- Covers a service opening in the fan bulkhead of a narrow cooler, through which a condensate pump is reached by hand.
- Datum: centre of the opening, which is 170 × 360 mm.
- M5 threads on the vertical centreline, 195 mm above and below, for thumb screws.
- The bulkhead is flat for 118 mm to either side. A sensor starts 223 mm above, a cable grommet 213 mm below.
- The fans keep the front at up to 400 Pa over the space behind.
- A compressor stands behind, from 270 mm below the datum to 20 mm above. It needs a little cold air: 1 to 2 per cent of the fans' outlet area of 0.14 m².
- Two to a product, 600 a year.

The pressure helps here. It pushes the cover onto the bulkhead with at most 400 × 0.17 × 0.36 = 24 N, so a flat sheet seals well enough without a gasket or folded edges.

I use 1.5 mm DC01, 194 × 414 mm. That laps the opening by 12 mm at the sides and by 27 mm at top and bottom, where the screws are, and stays clear of sensor and grommet. Two 6.6 mm holes give the thumb screws some play.

Three slots of 60 × 10 mm, 90, 110 and 130 mm below the centre, let cold air blow on the middle of the compressor. Together they open about 1,800 mm², or 1.3 per cent of the fans' area.

It is laser-cut and powder-coated, with no bends at all.

The part in OpenSCAD (millimetres):

```openscad
// Hatch. Behind it lie the condensate pump, the drain and the compressor's terminals.

$fn = 96;

SKIN = 1.5;
M5_WIDE = 6.6;
HATCH = [170, 360];
HATCH_Z = 380;
HATCH_SCREWS = [for (z = [-195, 195]) [0, z]];
BLEED = [60, 10];
BLEED_Z = [250, 270, 290];

module rounded_rect(size, r) {
    offset(r) offset(delta = -r) square(size, center = true);
}

module plate() {
    rounded_rect([HATCH[0] + 24, HATCH[1] + 54], 2);
}

module windows() {
    for (z = BLEED_Z)
        translate([0, z - HATCH_Z]) rounded_rect(BLEED, 3);
}

module screws() {
    for (p = HATCH_SCREWS)
        translate(p) circle(d = M5_WIDE);
}

// An upright plate from y = 0 to -SKIN.
rotate([90, 0, 0])
    linear_extrude(SKIN)
        difference() {
            plate();
            windows();
            screws();
        }
```
